- Covers the control board on the right rack ear of a server: two buttons, three lamps. 2,000 a year.
- Datum: a point on the ear's face; x toward the server's middle, y up, z forward.
- Board: 1.6 mm thick, within x ±9 and y -17 to 15, front face at z = 20.1. Holes for 2.2 mm tapping screws at (0, -13) and (0, 11). The corner at (-8.4, -17.5) is cut away.
- Button plungers: 3.5 mm thick, at (3, -6.5) and (3, 4.5), ending at z = 28.1. Lamps at (-5, -6), (-5, -1) and (-5, 4).
- The ear offers a tab, x -5 to 3, top face at y = 19.2, reaching z = 12, with an M3 thread at x = -1, z = 7.5. It also has a hole for a 2.2 mm tapping screw at (-8.4, -17.5).
- A 3 mm cable leaves toward the middle at y = 0, close to the ear.
- Room: x from -12.2, y from -23 to 22.
- Flame class V0; pressed by fingers.

The board needs a flame-safe cover with many small features, so I mould a box in PC-ABS V0, open at the back. It measures 24.4 x 42.6 x 27 mm with 2 mm walls and 0.5 degrees of draft.

- **Depth:** at 27 mm the plungers stand 1.1 mm proud. Their 4 mm holes leave 0.25 mm all round.
- **Board:** two short posts on the front wall meet its front face. Their screw holes stop 1.2 mm short of the outer face, so nothing shows.
- **Fixing:** a boss runs from the ear to the front wall in the board's cut corner and takes the screw from behind. The top wall lies on the end of the ear's tab, with 0.1 mm of room at the ear, and has a 3.4 mm hole for the M3 screw.
- **Cable:** a 5 mm wide slot is open toward the back, so it needs no slide in the mould. Only the top screw hole lies across the draw and takes a side pin.

The part in CadQuery (millimetres):

```python
"""Control housing. Its open back lies on z = 0."""

import cadquery as cq

SCREW_HOLE = 3.4
HOUSING_W, HOUSING_H, HOUSING_D, HOUSING_WALL = 24.4, 42.6, 27, 2
DRAFT = 0.5
CONTROL_Y, CONTROL_HOLES, HOUSING_BOSS = 18.5, [(0, -13), (0, 11)], (-8.4, -17.5)
BUTTONS, LAMPS = [(3, z) for z in (-6.5, 4.5)], [(-5, z) for z in (-6, -1, 4)]
CARD_T = 1.6
HOUSING_SCREW = (-1, HOUSING_H / 2 - 0.05, 7.5)


def drafted_block(w, h, d, corner, edge):
    """A block with round corners that narrows upwards, its top edge filleted."""
    outline = cq.Sketch().rect(w, h).vertices().fillet(corner)
    return cq.Workplane("XY").placeSketch(outline).extrude(d, taper=DRAFT).faces(">Z").edges().fillet(edge)


def cones(points, r1, r2, height):
    cone = cq.Solid.makeCone(r1, r2, height)
    return cq.Workplane("XY").pushPoints(points).eachpoint(lambda loc: cone.moved(loc))


def holes(points, d, depth=3):
    return cq.Workplane("XY", origin=(0, 0, HOUSING_D)).pushPoints(points).circle(d / 2).extrude(depth, both=True)


def housing_hollow():
    hollow = drafted_block(
        HOUSING_W - 2 * HOUSING_WALL, HOUSING_H - 2 * HOUSING_WALL, HOUSING_D - HOUSING_WALL, 0.8, 0.5
    )
    hollow = hollow.cut(cones([HOUSING_BOSS], 2.3, 2.5, HOUSING_D))
    cable = cq.Workplane("XY").box(HOUSING_W / 2, 5, 6.5, centered=(False, True, False))
    return hollow.union(cable)  # lets the cable out


control_bosses = [(x, y, CONTROL_Y + CARD_T) for x, y in CONTROL_HOLES]
screw_hole = cq.Workplane("XZ", origin=HOUSING_SCREW).circle(SCREW_HOLE / 2).extrude(3, both=True)

housing = (
    drafted_block(HOUSING_W, HOUSING_H, HOUSING_D, 2.5, 1)
    .cut(housing_hollow())
    .union(cones(control_bosses, 2.3, 2.4, HOUSING_D - HOUSING_WALL - CONTROL_Y - CARD_T))
    .cut(cones([(*HOUSING_BOSS, 0), *control_bosses], 0.87, 0.8, 5.7))
    .cut(holes(BUTTONS, 4, HOUSING_WALL))
    .cut(holes(LAMPS, 3.2, HOUSING_WALL))
    .cut(screw_hole)
)

result = housing
```
